Please design the driving member of a toy's last gear stage. It turns a 24-tooth acetal wheel once for every 24 turns of its own.

The wheel has straight teeth of module 1 and 20 degree pressure angle, 3.6 mm wide and 1.17 mm thick at the pitch circle, with 25.4 mm tip and 21.5 mm root diameter. Its axis crosses ours at right angles, 16 mm away. Our member slides by hand onto a cross-shaped axle, 4.78 mm over arms 1.83 mm wide, and must turn with it. Housing walls, centred on the wheel, take its thrust; they are 16.2 mm apart at 10.2 mm from the wheel's axis, and beyond that each leans in by 0.55 degrees.

It runs dry at up to 1,125 rpm. Stalled, the axle gives 25 N mm and the wheel pushes back with 17 N along the axle. The wheel should not drive it backwards at rest. 100,000 a year.

A ratio of 24 on a 24-tooth wheel means a single-start worm. The centre distance leaves it a pitch diameter of 2 x 16 - 24 = 8 mm. With a lead of 3.14 mm the thread climbs at 7.1 degrees, less than the 12 degrees or so of dry plastic friction, so it holds at rest.

I mould it in PA6, since nylon runs better on acetal than acetal on itself. The mould has four jaws; with two halves, the flanks near the split would be undercut.

The wheel's straight teeth lie askew in the thread and take up 3.6 x tan 7.1° = 0.45 mm more room. The thread's gap is therefore 1.85 mm at the pitch line. The outside diameter is 10 mm. The 6.4 mm root clears the wheel's tips by 0.1 mm and leaves 0.8 mm over the axle's arms.

The far edge of our end faces lies 16 + 3.6 - 10.2 = 9.4 mm up the leaning walls, where they are 16.2 - 2 x 9.4 x tan 0.55° = 16.02 mm apart. A length of 15.8 mm therefore gives 0.22 mm of end play. The thread's ends are bevelled, and the cross hole has a lead-in at both mouths.

The part in CadQuery (millimetres):

```python
"""Worm. Single right-hand start along z"""

from math import radians, tan
import cadquery as cq

GAP = 0.2
CROSS_D, CROSS_SLOT, CROSS_R = 4.76, 1.85, 0.2  # takes a standard cross axle by hand: four flats are 0.02 tight on its tips, and its arms slide
MODULE = 1
PRESSURE = 20
WORM_PITCH_D, WORM_D, WORM_ROOT, WORM_L, WORM_GAP = 8, 10, 6.4, 15.8, 1.85
WORM_LEAD = 3.1416 * MODULE


def turned(*corners):
    """A solid of revolution about z through corners (radius, height)."""
    return cq.Workplane("XZ").polyline(corners).close().revolve(360, (0, 0, 0), (0, 1, 0))


def cross_hole(length, through=True):
    """Standard cross hole along z, with a lead-in at its lower mouth, or at both."""
    end = length / 2
    arm = cq.Workplane("XY").box(CROSS_D, CROSS_SLOT, length).edges("|Z").fillet(CROSS_R)
    hole = arm.union(arm.rotate((0, 0, 0), (0, 0, 1), 90))
    for sign in (-1, 1) if through else (-1,):
        hole = hole.union(turned((0, sign * end), (CROSS_D / 2 + GAP, sign * end), (0, sign * (end - 1))))
    return hole


def groove_end(corners, height):
    points = [cq.Vector(r, 0, z + height) for r, z in corners]
    return cq.Face.makeFromWires(cq.Wire.makePolygon(points, close=True))


def one_turn(corners, height):
    """The sides of one turn of the groove, ruled between the helices of its corners."""
    rails = [
        cq.Wire.makeHelix(WORM_LEAD, WORM_LEAD, r, center=cq.Vector(0, 0, z + height)).Edges()[0]
        for r, z in corners
    ]
    return [cq.Face.makeRuledSurface(a, b) for a, b in zip(rails, rails[1:] + rails[:1])]


root, over, slant = WORM_ROOT / 2, WORM_D / 2 + GAP, tan(radians(PRESSURE))
half = lambda r: WORM_GAP / 2 + (r - WORM_PITCH_D / 2) * slant
groove = [(root, -half(root)), (over, -half(over)), (over, half(over)), (root, half(root))]
faces = [groove_end(groove, -3 * WORM_LEAD), groove_end(groove, 3 * WORM_LEAD)]
for k in range(-3, 3):
    faces += one_turn(groove, k * WORM_LEAD)
thread = cq.Solid.makeSolid(cq.Shell.makeShell(faces))

end = WORM_L / 2
piece = (
    turned((0, -end), (root + 0.4, -end), (WORM_D / 2, 1 - end), (WORM_D / 2, end - 1), (root + 0.4, end), (0, end))
    .rotate((0, 0, 0), (0, 0, 1), 20)
    .cut(cq.Workplane(obj=thread))
    .cut(cross_hole(WORM_L))
)

result = piece
```
